- Joins a motor shaft to a pull-off decoy wing. Distances run out along the shaft from the motor's middle.
- Motor: boss face at 38; 8 mm shaft to 52, with a flat 1 mm deep from 41.5.
- Wing hub: mouth at 62, bore 6.1 mm, ending at a magnet's face at 76 behind a 4.8 mm lip. The magnet is to hold the wing on.
- The hub has one slot for the drive, 2.3 mm wide, reaching 69 and opening 90° anticlockwise from the shaft's flat, seen from the wing.
- Both wings must stand at the same angle, whoever assembles them.
- Once in place it can be reached only through an 8 mm hole in the skin, at 49.
- It passes a 24 mm opening.
- Loads: 0.23 N m; 4 N of wind on the wing at 194.
- Rain. 40,000 a year.

The magnet needs something magnetic to hold and rain rules out plain steel, so it is ferritic stainless, 430, turned from bar.

The collar is 14 mm across and starts at 39.5, clear of the boss. Its 8 mm bore is 12.7 mm deep for 12.5 mm of shaft. A set screw at 48.5, under the access hole, presses on the flat. A second cross hole at 43.8 takes a key pin that stands over the flat, so the adapter goes on at one angle only.

The tip is 6 mm across. At 67 a 2 mm hole, square to the other two, takes the drive pin for the hub's slot. With a hole right through, the pin can be pressed in to stand out on the wrong side, and that wing then stands half a turn off. So the hole is blind: 3.7 mm deep, drilled from the side that lies 90° anticlockwise from the set screw, seen from the tip's end. A 2 x 6 mm pin pressed to its floor stands out 2.3 mm, on the slot's side only. Wind bends the tip most where it leaves the collar, at 61: 4 x 133 = 532 N mm, about 25 MPa.

A 1 mm chamfer brings the end down to 4 mm, so it passes the 4.8 mm lip and touches the magnet.

The model, in CadQuery:

```python
"""Shaft adapter. A collar on the motor's shaft, and the tip that the hub is pushed on.

z runs outward from the collar's inner end, which lies 39.5 from the motor's middle; x points to the shaft's flat, y to the hub's slot.
"""

import math
import cadquery as cq

DRILL_POINT = math.tan(math.radians(31))
LEAD_IN = 0.5
SHAFT_D = 8
ADAPTER_Y, COLLAR_D, COLLAR_L, ADAPTER_BORE, TIP_D, ADAPTER_END = 39.5, 14, 21.5, 12.7, 6, 76
SET_SCREW_Y = 48.5
SET_SCREW = 3
KEY_PIN_Y = 43.8
KEY_PIN_D = 3
PIN_Y = 67
PIN_D = 2
PIN_DEEP = 3.7  # blind, so that the pin stands out on the slot's side only
TIP_CHAMFER = 1

long, r, tip, collar = ADAPTER_END - ADAPTER_Y, SHAFT_D / 2, TIP_D / 2, COLLAR_D / 2
adapter = (
    cq.Workplane("XZ")
    .polyline([
        (0, ADAPTER_BORE + r * DRILL_POINT), (r, ADAPTER_BORE), (r, LEAD_IN), (r + LEAD_IN, 0), (collar - LEAD_IN, 0), (collar, LEAD_IN),
        (collar, COLLAR_L - LEAD_IN), (collar - LEAD_IN, COLLAR_L), (tip, COLLAR_L), (tip, long - TIP_CHAMFER), (tip - TIP_CHAMFER, long), (0, long),
    ])
    .close()
    .revolve(360, (0, 0), (0, 1))
)
for y, d in ((SET_SCREW_Y, SET_SCREW), (KEY_PIN_Y, KEY_PIN_D)):
    adapter = adapter.cut(cq.Workplane("YZ", origin=(0, 0, y - ADAPTER_Y)).circle(d / 2).extrude(COLLAR_D))
adapter = adapter.cut(
    cq.Workplane("XZ", origin=(0, tip - PIN_DEEP, PIN_Y - ADAPTER_Y)).circle(PIN_D / 2).extrude(-COLLAR_D)
)

result = adapter
```
